- Fixes the side wall of a floor trough to concrete. A plastic energy chain slides in the trough.
- The wall is upright, 40 mm high and 4 thick, and has an M6 thread right through it, 27 mm above the floor.
- The chain passes 3.5 mm from the wall's inner face, so nothing may project there.
- The floor fixing is a concrete screw of 8 mm nominal size with an 18 mm flanged head, driven from above with a socket.
- Loads are light: the chain's drag and a stray boot.
- Wet cleaning happens nearby.
- 400 a year.

The foot joins an upright wall to a level floor, so a single folded angle does the job. I laser-cut it from 4 mm S235, fold it once and galvanise it against the wet floor.

The sheet's thickness matters to the chain. With 4 mm of foot and 4 mm of wall, an M6 × 8 button screw ends flush with the wall's inner face.

The upright leg is 38 mm, just under the wall's top, with a 6.6 mm hole at 27 mm. The floor leg is 55 mm long and 60 wide. Its 12 mm hole lies 35 mm from the wall, so the 18 mm head clears the bend and a socket clears the upright leg. The outer corners are rounded to 4 mm because people walk past them.

The part in FreeCAD (millimetres):

```python
"""Trough foot."""

import FreeCAD as App
import Part
from FreeCAD import Vector

TROUGH_T = 4
FOOT_L, FOOT_W, FOOT_H, FOOT_SCREW_Z, FOOT_ANCHOR_X = 55, 60, 38, 27, 35
CLEAR = {4: 4.5, 5: 5.5, 6: 6.6, 8: 9, 10: 11, 12: 13.5, 16: 17.5}
ANCHOR_HOLE = {5: 7, 6: 9, 8: 12, 12: 16}


def fillet_at(shape, radius, *centres):
    """Round the edges whose midpoints are given."""
    edges = [e for e in shape.Edges if any(e.CenterOfMass.distanceToPoint(c) < 1e-4 for c in centres)]
    return shape.makeFillet(radius, edges)


def make_trough_foot():
    """An angle that is screwed to the trough's wall; from the foot of that wall."""
    foot = Part.makeBox(FOOT_L, FOOT_W, FOOT_H, Vector(0, -FOOT_W / 2, 0))
    foot = foot.cut(Part.makeBox(FOOT_L, FOOT_W, FOOT_H, Vector(TROUGH_T, -FOOT_W / 2, TROUGH_T)))
    # the bend, inside and outside
    foot = fillet_at(foot, TROUGH_T, Vector(TROUGH_T, 0, TROUGH_T))
    foot = fillet_at(foot, 2 * TROUGH_T, Vector(0, 0, 0))
    # the free corners of the base
    foot = fillet_at(foot, TROUGH_T, *[Vector(FOOT_L, y, TROUGH_T / 2) for y in (-FOOT_W / 2, FOOT_W / 2)])
    anchor_hole = Part.makeCylinder(ANCHOR_HOLE[8] / 2, TROUGH_T, Vector(FOOT_ANCHOR_X, 0, 0))
    screw_hole = Part.makeCylinder(CLEAR[6] / 2, TROUGH_T, Vector(0, 0, FOOT_SCREW_Z), Vector(1, 0, 0))
    return foot.cut(anchor_hole).cut(screw_hole)


result = make_trough_foot()
Part.show(result)
```
